Base of a robot vacuum's emptying station, 50,000 a year. It carries everything and encloses 127 V parts that run unattended. In mm: x from the centre line, y rearward from the parked robot's centre, z from the ground.

- Outline 275 wide, rear at y 322, where z is 305. Feet 1.5 high.
- Upper housing: seam z 167, holes (±119, 205), (±119, 302).
- A separate smoked front closes it ahead of y 222, up to z 146; tabs (±108, 189), z 12. The robot parks in its hollow, of radius 204 round (0, -10).
- Front panel on the upper housing: 257 wide, z 118 to 300, so it hangs down over the seam. Behind it the smoked front goes on up to the seam.
- Suction motor, 1.05 kg, axis (-68, 255), on a 50 mm rubber mount at z 38. Shroud of radius 60 with a rear hood, on z 12; ears (-7.9, 276.9), (-123.4, 287), (-100, 199.6). The motor's two leads, 2.2 thick, pass under its edge at y 256 and 261.5. Hot exhaust leaves rearward, away from the electrics.
- Supply: holes 69.9 x 44.5 round (38, 290). Relay: (91.5, 290 ± 22). Both z 12.
- Air duct: ears (13, 240), (62, 211), (122, 273), z 20; cleaning plug (72, 240), reached from below.
- Mains inlet: cut-out 27.5 x 32, panel 2, at x 40, z 80.
- Contact springs end at x ±85.5, y 183. Pushed in, the contacts stop with their tails at y 190.5.

One deep tub places nearly all these parts from a single floor, and the station can then be built from the floor up. It's injection moulded in ABS V0, since it surrounds mains parts. Walls and floor are 2.2 mm, with 0.6 degrees of draft.

- Four hollow pillars, 18 mm across, carry the upper housing. They end 0.4 mm above the outer wall, so the load passes through them and not through the visible edge.
- The motor's mount sits in a ribbed ring.
- A low wall follows the shroud's foot and hood. It keeps the exhaust from the electrics and leads it to eleven rear slots of 3 x 40 mm, about 13 cm² in all.
- A closed well leads up to the cleaning plug, so a hand from below can't reach anything live.
- A blade behind each contact takes its spring.
- The rear wall is thinned to 2 mm round the inlet, so its snaps hold.

Slots and cut-out lie across the mould's pull, so a rear slide forms them.

CAD program (FreeCAD, mm):

```python
"""Lower housing."""

import math
import FreeCAD as App
import Part
from FreeCAD import Vector

SIDES = (1, -1)  # left, right
DRAFT = 0.6
WALL = 2.2
CORNER_R, STEP_R, ROOT_R = 1.1, 0.8, 0.6  # inside corners between walls, at low steps, and at the roots of ribs
PILOT = 2.3
BOSS = 6.2
PLAY = 0.2


def polar(r, angle, centre=(0, 0)):
    return centre[0] + r * math.cos(math.radians(angle)), centre[1] + r * math.sin(math.radians(angle))


def both(*places):
    """Each place on the left, and its twin on the right."""
    return [(side * x, y) for x, y in places for side in SIDES]


def slope(angle):
    return math.tan(math.radians(angle))


CONTACT_X = 85.5
PORT_H = 20
PORT_Z = 32
STATION_X, STATION_Y, BOW_R, FRONT_R, REAR_R = 137.5, (162, 322), 420, 22, 6
FOOT_Z = 1.5
SEAM_Z = 167
TOP_Z = 305
PANEL_X = 128.5
PANEL_Z = (118, 300)
PANEL_R = (34, 44)
PANEL_GAP = 0.7
PANEL_SAG = 16  # of the lower edge, from side to middle
SMOKE_Z, SMOKE_Y, SMOKE_T, HOLLOW_R, HOLLOW_Y = 146, 221.5, 2, 204, 194
BASE_Z = FOOT_Z + WALL
PILLARS, PILLAR_D = both((119, 205), (119, 302)), 18
FRONT_SCREWS, SHELF_Z = both((108, 189)), 12
TONGUE_Z = 32
TONGUE_KEY_Y = 185
PLUNGER_ROOF = 2.2
PLUNGER_TAIL = 3
PLUNGER_STROKE = (-3.5, 2.5)
PLUNGER_SPRING_Y = (163, 183)
SUCTION_AT = (-68, 255)
SHROUD_R = 60
SHROUD_EARS = [polar(SHROUD_R + 4, a, SUCTION_AT) for a in (20, 150, 240)]
PEDESTAL_D = 50
PEDESTAL_Z = 38
HOOD_X, HOOD_Y, HOOD_Z, EXHAUST_FOAM_T, MOTOR_LEADS_Y = 37, 61.5, 58, 10, (256, 261.5)  # the shroud's way to the exhaust slots
CHANNEL_Z = (PORT_Z - PORT_H / 2, PORT_Z + PORT_H / 2)
CHANNEL_SCREWS = [(13, 240), (62, 211), (122, 273)]
CLEANING_AT, CLEANING_D = (72, 240), 24
SUPPLY_AT = (38, 290)
SUPPLY_HOLES = (69.9, 44.5)
SUPPLY_Z = 12
SUPPLY_SCREWS = [(SUPPLY_AT[0] + a * SUPPLY_HOLES[0] / 2, SUPPLY_AT[1] + b * SUPPLY_HOLES[1] / 2) for a in SIDES for b in SIDES]
RELAY_AT = (91.5, 290.4)
RELAY_EAR = 21.85
INLET_AT, INLET_SIZE, INLET_PANEL = (40, 80), (27.5, 32), 2  # cut-out and panel of a snap-in IEC inlet with fuse
EXHAUST_X, EXHAUST_Z, EXHAUST_PITCH, EXHAUSTS = -98, (12, 52), 6, 11


def outline(z, *parts):
    """A closed wire at height z through corners (x, y) and arcs (x, y, r, start, end), joined by lines."""
    runs, edges = [], []
    for x, y, *arc in parts:
        if arc:
            r, start, end = arc
            runs.append([Vector(*polar(r, a, (x, y)), z) for a in (start, (start + end) / 2, end)])
        else:
            runs.append([Vector(x, y, z)])
    for points, after in zip(runs, runs[1:] + runs[:1]):
        if len(points) == 3:
            edges.append(Part.Arc(*points).toShape())
        if points[-1].distanceToPoint(after[0]) > 1e-6:
            edges.append(Part.makeLine(points[-1], after[0]))
    return Part.Wire(edges)


def plate(width, depth, r, at=(0, 0)):
    """The corners of a rounded rectangle."""
    x, y = width / 2 - r, depth / 2 - r
    return [(at[0] + x, at[1] - y, r, 270, 360), (at[0] + x, at[1] + y, r, 0, 90),
            (at[0] - x, at[1] + y, r, 90, 180), (at[0] - x, at[1] - y, r, 180, 270)]


def pill(width, length, at):
    y = (length - width) / 2
    return [(at[0], at[1] + y, width / 2, 0, 180), (at[0], at[1] - y, width / 2, 180, 360)]


def bowed(x, top, top_r, low, bow_r, low_r):
    """The arcs of an outline with flanks at x and -x, a straight upper edge and a bowed lower edge."""
    turn = math.degrees(math.asin((x - low_r) / (bow_r - low_r)))
    corner_x, corner_y = polar(bow_r - low_r, 270 + turn, (0, low + bow_r))
    return [(0, low + bow_r, bow_r, 270 - turn, 270 + turn), (corner_x, corner_y, low_r, 270 + turn, 360),
            (x - top_r, top - top_r, top_r, 0, 90), (top_r - x, top - top_r, top_r, 90, 180),
            (-corner_x, corner_y, low_r, 180, 270 - turn)]


def edges_at(shape, z):
    return [e for e in shape.Edges if all(abs(v.Z - z) < 0.001 for v in e.Vertexes)]


def pad(x0, x1, y0, y1, z0, z1, draft=DRAFT):
    """A rectangle extruded from z0 to z1; it narrows toward z1 by the draft."""
    d = (z1 - z0) * slope(draft)
    return Part.makeLoft([outline(z0, (x0, y0), (x1, y0), (x1, y1), (x0, y1)),
                          outline(z1, (x0 + d, y0 + d), (x1 - d, y0 + d), (x1 - d, y1 - d), (x0 + d, y1 - d))], True, True)


def peg(d, z0, z1, at=(0, 0), draft=DRAFT):
    """A round post or core pin, d across at z0 and drafted toward z1."""
    height = abs(z1 - z0)
    return Part.makeCone(d / 2, d / 2 - height * slope(draft), height, Vector(*at, z0), Vector(0, 0, math.copysign(1, z1 - z0)))


def pocket(room, z):
    """A room to cut away, with a round corner between its walls and its floor at z."""
    return room.makeFillet(CORNER_R, edges_at(room, z))


def rooted(wall, r=CORNER_R):
    """A wall that stands on the floor at BASE_Z, with its root rounded into that floor."""
    box = wall.BoundBox
    floor = Part.makeBox(box.XLength + 4 * r, box.YLength + 4 * r, 1, Vector(box.XMin - 2 * r, box.YMin - 2 * r, BASE_Z - 1))
    root = [e.CenterOfMass for e in edges_at(wall, BASE_Z)]
    block = wall.fuse(floor)
    edges = [e for e in edges_at(block, BASE_Z) if any(e.CenterOfMass.distanceToPoint(c) < 0.001 for c in root)]
    return block.makeFillet(r, edges).cut(floor)


def bore(at, mouth, end, lead):
    """A pilot hole from its mouth to its end, with a lead-in."""
    r = PILOT / 2
    section = Part.makePolygon([Vector(0, 0, mouth), Vector(r + lead, 0, mouth), Vector(r, 0, mouth - lead),
                                Vector(r, 0, end), Vector(0, 0, end), Vector(0, 0, mouth)])
    return Part.Face(section).revolve(Vector(0, 0, 0), Vector(0, 0, 1), 360).translated(Vector(*at, 0))


def along_y(y0, y1, parts):
    """An outline in (x, z), extruded from y0 to y1."""
    slab = Part.Face(outline(-y1, *parts)).extrude(Vector(0, 0, y1 - y0))
    return slab.rotated(Vector(0, 0, 0), Vector(1, 0, 0), 90)


def station_plan(inset, z, drawn=0):
    """The outline of the housing at a height. drawn: how far the draft has drawn it in further."""
    rear_r = max(REAR_R - inset, 2.5) - drawn
    inset += drawn
    return outline(z, *bowed(STATION_X - inset, STATION_Y[1] - inset, rear_r, STATION_Y[0] + inset, BOW_R - inset, FRONT_R - inset))


def lean(z):
    """How far the station's wall has drawn in at a height."""
    return (TOP_Z - z) * slope(DRAFT)


def station_body(inset, z0, z1):
    """The station's outer body between two heights, less inset all round."""
    inset += lean(z1)
    return Part.makeLoft([station_plan(inset, z0, (z1 - z0) * slope(DRAFT)), station_plan(inset, z1)], True, True)


def panel_outline(grow):
    """Seen from the front: round shoulders and a lower edge that sags."""
    x, top, low = PANEL_X + grow, PANEL_Z[1] + grow, PANEL_Z[0] - grow
    sag_r = (x ** 2 + PANEL_SAG ** 2) / (2 * PANEL_SAG)
    return bowed(x, top, PANEL_R[0] + grow, low, sag_r, PANEL_R[1] + grow)


RELAY_SCREWS = [(RELAY_AT[0], RELAY_AT[1] + side * RELAY_EAR) for side in SIDES]
COVER_Z = CHANNEL_Z[0] - 2


def plenum(inset, end, draft):
    """The shroud's foot with its hood, about the motor's axis."""
    foot = peg(2 * (SHROUD_R - inset), BASE_Z, SHELF_Z, draft=draft).rotated(Vector(0, 0, 0), Vector(0, 0, 1), 90)
    return foot.fuse(pad(inset - HOOD_X, HOOD_X - inset, 0, end, BASE_Z, SHELF_Z, draft)).removeSplitter()


def cells(z, grow):
    """The outline inside the motor's pedestal, between its ribs."""
    r = PEDESTAL_D / 2 - 0.4
    turn = math.degrees(math.asin((1 + CORNER_R) / (r - CORNER_R)))
    rib_x, rib_y = PEDESTAL_D / 2 - 10 + grow, 1 - grow
    rib_r, rib_turn = math.hypot(rib_x, rib_y), math.degrees(math.atan2(rib_y, rib_x))
    parts = []
    for a in range(0, 360, 60):
        parts += [(*polar(r - CORNER_R, a - turn), CORNER_R + grow, a - turn, a + 90),
                  polar(rib_r, a - rib_turn), polar(rib_r, a + rib_turn),
                  (*polar(r - CORNER_R, a + turn), CORNER_R + grow, a - 90, a + turn),
                  (0, 0, r + grow, a + turn, a + 60 - turn)]
    return outline(z, *parts)


def web(x, y):
    """A web from a screw or pillar to the shroud's wall."""
    angle = math.degrees(math.atan2(y - SUCTION_AT[1], x - SUCTION_AT[0]))
    tip = polar(SHROUD_R - 0.9, angle, SUCTION_AT)
    turn = math.degrees(math.acos(1 / math.hypot(tip[0] - x, tip[1] - y)))
    sections = []
    for z in (BASE_Z, SHELF_Z - 1):
        d = (z - BASE_Z) * slope(DRAFT)
        sections.append(outline(z, polar(2 - d, angle + 180 - turn, (x, y)), polar(1 - d, angle + 180 - turn, tip),
                                polar(1 - d, angle + 180 + turn, tip), polar(2 - d, angle + 180 + turn, (x, y))))
    band = Part.makeLoft(sections, True, True)
    band = band.cut(Part.makeCylinder((PILOT + 1) / 2, SHELF_Z, Vector(x, y, 0)))
    return band.cut(Part.makeCylinder(PILLAR_D / 2 - 1, SHELF_Z, Vector(*PILLARS[3], 0)))


top = SEAM_Z - PLAY
motor = Vector(*SUCTION_AT, 0)

opening = pad(-200, 200, 100, SMOKE_Y + SMOKE_Z * slope(DRAFT) / 2, 0, SMOKE_Z)
opening = opening.cut(station_body(WALL + 0.1, 0, BASE_Z))
# the hollow that the robot parks in
hollow = Part.makeCylinder(HOLLOW_R + SMOKE_T + PLAY, BASE_Z + 1, Vector(0, HOLLOW_Y - HOLLOW_R, 0))

housing = station_body(0, FOOT_Z, top)
housing = housing.cut(pocket(station_body(WALL, BASE_Z, top), BASE_Z))
housing = housing.cut(opening).cut(hollow)
housing = housing.cut(along_y(STATION_Y[0] - 10, STATION_Y[0] + 40, panel_outline(PANEL_GAP))).removeSplitter()

# inside
housing = housing.fuse([rooted(peg(PILLAR_D, BASE_Z, SEAM_Z + PLAY, at)) for at in PILLARS]).removeSplitter()
housing = housing.cut([pocket(peg(PILLAR_D - 3.6, FOOT_Z, SEAM_Z - 2, at), SEAM_Z - 2) for at in PILLARS])
housing = housing.fuse([peg(BOSS, SEAM_Z - 2, SEAM_Z - 9, at) for at in PILLARS]).removeSplitter()
housing = housing.cut([bore(at, SEAM_Z + PLAY, SEAM_Z - 9, 0.4) for at in PILLARS])

for places, z in ((FRONT_SCREWS + SHROUD_EARS, SHELF_Z), (CHANNEL_SCREWS, COVER_Z), (SUPPLY_SCREWS + RELAY_SCREWS, SUPPLY_Z)):
    housing = housing.fuse([rooted(peg(BOSS + 0.2, BASE_Z, z, at), ROOT_R) for at in places]).removeSplitter()
    housing = housing.cut([bore(at, z, BASE_Z - 0.5, 0.3) for at in places])

stop_y = TONGUE_KEY_Y + PLUNGER_TAIL + PLUNGER_STROKE[1]
stop_z = TONGUE_Z - PLUNGER_ROOF - 0.4
for x, _ in both((CONTACT_X, 0)):  # each contact's spring bears on the blade, and the wall behind it ends the stroke
    blade = pad(x - 1.6, x + 1.6, PLUNGER_SPRING_Y[1] - 0.25, stop_y + 1, BASE_Z, stop_z)
    stop = pad(x - 6, x + 6, stop_y - 0.2, stop_y + 2.2, BASE_Z, stop_z)
    housing = housing.fuse([blade, stop]).removeSplitter()

# the shroud stands on this wall, which keeps the exhaust from the electrics
wall = plenum(-0.1, HOOD_Y + 1, DRAFT).cut(plenum(2.1, HOOD_Y + 3, -DRAFT)).removeSplitter()
housing = housing.fuse(rooted(wall).translated(motor)).removeSplitter()
for x, y in both((HOOD_X / 2, HOOD_Y - EXHAUST_FOAM_T - 0.8)):
    post = pad(x - 3, x + 3, y - 1, y + 1, BASE_Z, HOOD_Z / 2)  # these hold the exhaust filter up
    housing = housing.fuse(post.translated(motor))
for x, y in (*SHROUD_EARS, PILLARS[3]):  # webs to the wall
    housing = housing.fuse(web(x, y)).removeSplitter()
for y in MOTOR_LEADS_Y:
    housing = housing.cut(Part.makeBox(5, 2.5, 2.6, Vector(SUCTION_AT[0] + SHROUD_R - 4, y - 1.25, SHELF_Z - 2.6)))

grown = (PEDESTAL_Z - BASE_Z) * slope(DRAFT)
room = Part.makeLoft([cells(BASE_Z, 0), cells(PEDESTAL_Z, grown)], True, True)
rim = peg(PEDESTAL_D - 0.8 + 2 * grown, PEDESTAL_Z, PEDESTAL_Z + 5, draft=-DRAFT)
pedestal = peg(PEDESTAL_D + 4.4, BASE_Z, PEDESTAL_Z + 5).cut([room, rim])
housing = housing.fuse(rooted(pedestal, STEP_R).translated(motor)).removeSplitter()

# a closed well leads from below to the duct's plug
housing = housing.fuse(rooted(peg(CLEANING_D + 10.4, BASE_Z, COVER_Z - PLAY, CLEANING_AT))).removeSplitter()
housing = housing.cut(peg(CLEANING_D + 6.4, FOOT_Z, COVER_Z - PLAY, CLEANING_AT))

seat = Part.Face(outline(0, *plate(INLET_SIZE[0] + 4.5, INLET_SIZE[1] + 5, 2.5))).extrude(Vector(0, 0, 1))
seat.Placement = App.Placement(Vector(INLET_AT[0], STATION_Y[1] - lean(INLET_AT[1]) - WALL + INLET_PANEL, INLET_AT[1]),
                               App.Rotation(Vector(1, 0, 0), -90 - DRAFT))
housing = housing.cut(seat)
slots = [pill(3, EXHAUST_Z[1] - EXHAUST_Z[0], (EXHAUST_X + k * EXHAUST_PITCH, sum(EXHAUST_Z) / 2)) for k in range(EXHAUSTS)]
housing = housing.cut([along_y(STATION_Y[1] - 6, STATION_Y[1] + 1, slot) for slot in slots])
housing = housing.cut(along_y(STATION_Y[1] - 6, STATION_Y[1] + 1, plate(*INLET_SIZE, 1, INLET_AT)))

result = housing.removeSplitter()
Part.show(result)
```
